At a welding robot's wrist, this part swings between the cheeks of a fork, 71 mm apart, and carries the tool's twist reducer. Datum: where bend axis (y) and twist axis (x) cross; z completes the set.

- Bend reducer output, at y −33: 16 mm spigot 3 mm high, six M4 on 27 mm, 3 mm dowel. Its screws can only go in from the +y side.
- Trunnion, at y +33: 36 mm spigot reaching in to y 20.5, four M3 on 43 mm.
- Twist reducer, at x 42: 38 mm pilot 14 mm long, eight M3 on 60 mm.
- Two mitre gears, 20 mm pitch diameter, have their axes crossing at the datum and run in grease, which must be refillable.
- Torque about the bend axis: 37 N m peak.
- Two 4 mm gauge holes set the zeros.
- 400 a year.

Three bores have to meet square in a small block, so I mill it from 6061-T6 plate, where bend output and trunnion can be bored on one line. It is 66 mm wide, 2.5 mm clear of each cheek, and its back is a 36 mm radius about the bend axis so that it swings freely.

A 36 mm bore runs from the trunnion's side to an 8 mm wall at the far end. It seats the trunnion, gives room to the gears, and lets a key reach the six M4 screws before the trunnion goes in. At 6 kN each and a friction of 0.15, those screws hold 6 × 6,000 × 0.15 × 0.0135 = 73 N m, twice the peak.

From the front, the 38 mm pilot leads into a 24 mm bore for the second gear. An M6 nipple on top and a vent plug below, set further along, push fresh grease past the mesh.

The part in CadQuery (millimetres):

```python
"""Wrist body."""

import math
import cadquery as cq

LEAD_IN = 0.5
PITCH = {3: 0.5, 4: 0.7, 5: 0.8, 6: 1, 8: 1.25, 10: 1.5, 12: 1.75, 16: 2, 18: 1, 25: 1.5}
TAP_DRILL = {3: 2.5, 4: 3.3, 5: 4.2, 6: 5, 8: 6.8, 10: 8.5, 12: 10.2, 16: 14, 18: 17, 25: 23.5}
CLEARANCE = {3: 3.4, 4: 4.5, 5: 5.5, 6: 6.6, 8: 9, 10: 11, 12: 13.5, 16: 18}
CENTRE = [(0, 0)]


def polar(r, angle):
    return r * math.cos(math.radians(angle)), r * math.sin(math.radians(angle))


def ring(count, circle, start=0):
    return [polar(circle / 2, start + 360 * k / count) for k in range(count)]


def turned(face, at, profile):
    """A profile of (radius, level) revolved about the normal of a face, at each point."""
    solid = cq.Workplane("XZ").polyline(profile).close().revolve(360, (0, 0), (0, 1)).val()
    return face.pushPoints(at).eachpoint(lambda place: solid.moved(place), True)


def fitted(face, d, depth):
    """A round pocket finished to H7, with a lead-in."""
    r = d / 2
    return turned(face, CENTRE, [(0, 0), (r + LEAD_IN, 0), (r, -LEAD_IN), (r, -depth), (0, -depth)])


def tapped(face, at, size, depth):
    r, pilot = size / 2, TAP_DRILL[size] / 2
    drill_depth = depth + 3 * PITCH[size]
    return turned(face, at, [
        (0, 0), (r, 0), (r, -depth), (pilot, -depth), (pilot, -drill_depth),
        (0, -drill_depth - pilot * math.tan(math.radians(20)))])


def zero_mark(face, u, v):
    """One of a joint's two mastering holes: the pins of a setting gauge enter both when the joint is at 0"""
    r, depth, over = 2, 4, 1
    return turned(face, [(u, v)], [
        (0, over), (r, over), (r, -depth), (r - 0.1, -depth),
        (0, -depth - (r - 0.1) * math.tan(math.radians(31)))])


BEND_WAVE = {"case": 11, "out": 14, "out_circle": 27, "out_screws": 6}
TWIST_WAVE = {"circle": 60, "screws": 8}
TWIST_PILOT = 38
BEND_SPIGOT = 16


def output_holes(unit):
    return ring(unit["out_screws"], unit["out_circle"])


def output_dowel(unit, hand=1):
    """The place of the dowel that clocks a reducer's output, between two of its screws"""
    return [polar(unit["out_circle"] / 2, hand * 180 / unit["out_screws"])]


def wave_holes(unit):
    return ring(unit["screws"], unit["circle"], 180 / unit["screws"])


FORK_Y = 58
BEND_SEAT_Y = FORK_Y - BEND_WAVE["case"]
WRIST_Y, WRIST_R, WRIST_FACE_X = BEND_SEAT_Y - BEND_WAVE["out"], 36, 42
TRUNNION_SPIGOT = 36
WRIST_WALL = 8
TRUNNION_SCREWS = ring(4, 43, 45)

trunnion_face = cq.Workplane("ZX", origin=(0, WRIST_Y, 0))
bend_face = cq.Workplane("XZ", origin=(0, -WRIST_Y, 0))
twist_face = cq.Workplane("YZ", origin=(WRIST_FACE_X, 0, 0))
top_face = cq.Workplane("XY", origin=(0, 0, WRIST_R))
bottom_face = cq.Workplane(cq.Plane(origin=(0, 0, -WRIST_R), xDir=(1, 0, 0), normal=(0, 0, -1)))

body = (
    cq.Workplane("XZ")
    .moveTo(0, WRIST_R)
    .threePointArc((-WRIST_R, 0), (0, -WRIST_R))
    .lineTo(WRIST_FACE_X, -WRIST_R)
    .lineTo(WRIST_FACE_X, WRIST_R)
    .close()
    .extrude(WRIST_Y, both=True)
    .edges("|Y and >X")
    .fillet(3)
)

# trunnion pilot and screws
body = body.cut(fitted(trunnion_face, TRUNNION_SPIGOT, 2 * WRIST_Y - WRIST_WALL))
body = body.cut(tapped(trunnion_face, TRUNNION_SCREWS, 3, 8))

# bend output pilot, screws and dowel
body = body.cut(fitted(bend_face, BEND_SPIGOT, WRIST_WALL + 1))
body = body.cut(bend_face.pushPoints(output_holes(BEND_WAVE)).circle(CLEARANCE[4] / 2).extrude(-WRIST_WALL))
body = body.cut(bend_face.pushPoints(output_dowel(BEND_WAVE, hand=-1)).circle(3 / 2).extrude(-WRIST_WALL))

# twist reducer pilot, mitre gear room and twist reducer screws
body = body.cut(fitted(twist_face, TWIST_PILOT, 15))
body = body.cut(twist_face.workplane(offset=-15).circle(24 / 2).extrude(-(WRIST_FACE_X - 15 - 3)))
body = body.cut(tapped(twist_face, wave_holes(TWIST_WAVE), 3, 8))

# zero marks of bend and twist
body = body.cut(zero_mark(top_face, 0, -24)).cut(zero_mark(top_face, 30, 0))

# grease nipple and vent plug, each with its grease way
for face, at in ((top_face, [(9, 9)]), (bottom_face, [(9, 15)])):
    body = body.cut(face.pushPoints(at).circle(TAP_DRILL[6] / 2).extrude(-24))
    body = body.cut(face.pushPoints(at).circle(6 / 2).extrude(-8))

result = body
```
